At the top of each door belt a toothed idler has to hang from the roof so that the belt can be tightened. Design the piece that holds it. Take the idler's axis as the height datum and the post's face as zero outward.

The idler is 16 across its flanges and fills the space from 0 to 10 mm out. It turns on a shoulder screw, 5 x 10 with an M4 thread 4.5 long, put in from the post's side through a hole there. The belt is 6 wide and runs from 2.2 to 8.2 out. An M4 x 20 screw comes down through the roof sheet, which is 2 thick and has its underside 30 above the axis, and draws the piece up by as much as 2. There is room to 16 out.

The belt pulls down with 40 N at rest and up to 160 N when somebody forces the door. Four to a robot, 12,000 a year.

The pull should pass straight from belt to roof screw. I put the M4 thread for that screw 5.2 mm out, over the middle of the belt, so the yoke hangs without tilting.

That gives an angle. One leg stands outside the idler, from 10 to 14.5 out, and its 4.5 mm take the whole thread of the shoulder screw. The other leg reaches back over the idler, 2 mm above its flanges. It is 8 thick, of which the tension screw holds 6 at first and all 8 once the yoke is drawn up by 2. It stops 0.5 short of the post.

At 160 N the upright leg is bent by 160 × 7 = 1,120 N mm. Beside the screw hole, 10 × 4.5² / 6 = 34 mm³ are left, so it sees 33 MPa in bending, and 4 more in tension.

The section is the same all along, so it is extruded in 6063-T6 and sawn into 14 mm pieces. Only the two threads are left to cut.

The model, in CadQuery:

```python
"""Idler yoke."""

import cadquery as cq

BELT_WIDTH = 6
BELT_RISE = 2.2  # the belt's edge over the post's face
IDLER_SHOULDER = 10
YOKE_WIDTH, YOKE_LEG, YOKE_Z = 14, 4.5, (-6, 10, 18)


def yoke_section():
    """(up, out) from the idler's axis and the post's face; in the model y runs up and z outward."""
    (low, under, top), inner, outer = YOKE_Z, IDLER_SHOULDER, IDLER_SHOULDER + YOKE_LEG
    return [(low, inner), (low, outer), (top, outer), (top, 0.5), (under, 0.5), (under, inner)]


def make_idler_yoke():
    """It hangs on its screw straight over the belt; the head of the idler's screw has room in the post."""
    yoke = (
        cq.Workplane("YZ")
        .polyline(yoke_section())
        .close()
        .extrude(YOKE_WIDTH / 2, both=True)
        .edges("|X")
        .fillet(1)
    )
    idler_thread = (
        cq.Workplane("XY", origin=(0, 0, IDLER_SHOULDER + YOKE_LEG))
        .circle(4 / 2)
        .extrude(-YOKE_LEG)
    )
    yoke_thread = (
        cq.Workplane("XZ", origin=(0, YOKE_Z[2], BELT_RISE + BELT_WIDTH / 2))
        .circle(4 / 2)
        .extrude(YOKE_Z[2] - YOKE_Z[1])
    )
    return yoke.cut(idler_thread).cut(yoke_thread)


result = make_idler_yoke()
```
